Six wires enter a drone's arm through the open end of a square metal tube, 52 mm wide inside with 1 mm corners. This part holds them there, takes the pull when the arm folds, and keeps them off the tube's edge. Wire centres lie 16 mm from the tube's axis. Four power wires, 6.3 mm in diameter, stand at 35° above and below the horizontal on both sides, and two 4 mm signal wires on the horizontal. The wires already have terminals fitted, so they can't be threaded through. A metal web begins 6 mm inside the tube. Vibration, rain and −10 to 45 °C must not loosen it. We fit 320 a year.

Terminals on the wires mean that each hole must open to the side. I cut a square of EPDM sheet with six holes at the wires' own sizes, and a 0.5 mm slit from each hole out to the edge. A wire is pressed in through its slit.

The square is 52.8 mm wide, 0.8 mm more than the tube. Pushing it in squeezes the rubber 0.4 mm a side, which narrows the slits and grips the wires. No clamp or glue is needed to hold them.

At 6 mm thick it fills the space in front of the web and ends flush with the tube, and the web stops it from being pulled further in. The 2 mm corners are a little rounder than the tube's, so they don't bunch up.

EPDM bears ozone, water and the cold. A laser cuts the outline, holes and slits in one pass, with no die.

CAD program (build123d, mm):

```python
"""Beam grommet."""

from functools import cache
from build123d import *

BEAM = 60
BEAM_WALL = 4
POWER_WIRE = 6.3
SIGNAL_WIRE = 4
GROMMET_T, GROMMET_SQUEEZE, GROMMET_SLIT, WIRE_CIRCLE = 6, 0.8, 0.5, 16
ARM_WIRES = ((POWER_WIRE, 35), (POWER_WIRE, -35), (SIGNAL_WIRE, 0))       # plus, return, signal: size, and angle on that circle


def cable_grommet(outline):
    """Sheet rubber, slit for the six wires of an arm. Pushed into its tube, it closes on them and takes their pull."""
    with BuildPart() as part:
        with BuildSketch():
            add(outline)
            for d, angle in ARM_WIRES:
                with PolarLocations(WIRE_CIRCLE, 2, angle):
                    Circle(d / 2, mode=Mode.SUBTRACT)
                    Rectangle(BEAM, GROMMET_SLIT, align=(Align.MIN, Align.CENTER), mode=Mode.SUBTRACT)
        extrude(amount=GROMMET_T)
    return part.part


@cache
def make_beam_grommet():
    with BuildSketch() as outline:
        RectangleRounded(*[BEAM - 2 * BEAM_WALL + GROMMET_SQUEEZE] * 2, 2)
    return cable_grommet(outline.sketch)


result = make_beam_grommet()
```
